A stainless feeder bowl carries its pan and outer track on one side, which leaves it out of balance by an estimated 0.2 kg·m toward 342°, measured counter-clockwise from +x. This piece restores the balance from the other side, welded to the outside of the bowl's wall, 155 mm in radius. Free room runs from 120° to 240°, from 235 to 333 mm above the stand and out to 224 mm radius. The bowl twists to and fro about 130 times a second, so nothing may work loose, and 300 are needed a year.

The weight has to sit opposite 342°, so it is centred on 162.5° and spans 131° to 194°. A bar rolled to the wall's radius lies against it along its whole length, and can be welded there with no bracket to crack.

With a section 25 mm thick and 35 mm high, the arc is 184 mm long at its middle. That makes 161 cm³, or 1.3 kg. Its centre of mass lies 159 mm from the axis, which gives 0.20 kg·m. It reaches 180 mm radius, well inside the free room.

Stainless flat bar in 304 matches the wall, so the weld joins like to like. The bar's edges have a 1.5 mm radius.

The part in FreeCAD (millimetres):

```python
"""Counterweight. Balances pan and tooling.

The z axis is the bowl's axis; z = 0 is the weight's underside, 258.5 mm above the stand.
"""

import FreeCAD as App
import Part
from FreeCAD import Vector

PLATE_R = 150
SHEET_T = 2
SKIRT_T = 3
BOWL_IN = PLATE_R + SKIRT_T
BOWL_R = BOWL_IN + SHEET_T
WEIGHT_FROM = 131
WEIGHT_TO = 194
WEIGHT_T = 25
WEIGHT_H = 35
WEIGHT_EDGE = 1.5

profile = Part.Face(Part.makePolygon([
    Vector(BOWL_R, 0, 0),
    Vector(BOWL_R, 0, WEIGHT_H),
    Vector(BOWL_R + WEIGHT_T, 0, WEIGHT_H),
    Vector(BOWL_R + WEIGHT_T, 0, 0),
    Vector(BOWL_R, 0, 0),
]))
profile.rotate(Vector(0, 0, 0), Vector(0, 0, 1), WEIGHT_FROM)
weight = profile.revolve(Vector(0, 0, 0), Vector(0, 0, 1), WEIGHT_TO - WEIGHT_FROM)

# The four long edges are the arcs
arcs = [e for e in weight.Edges if isinstance(e.Curve, Part.Circle)]
weight = weight.makeFillet(WEIGHT_EDGE, arcs)

result = weight
Part.show(result)
```
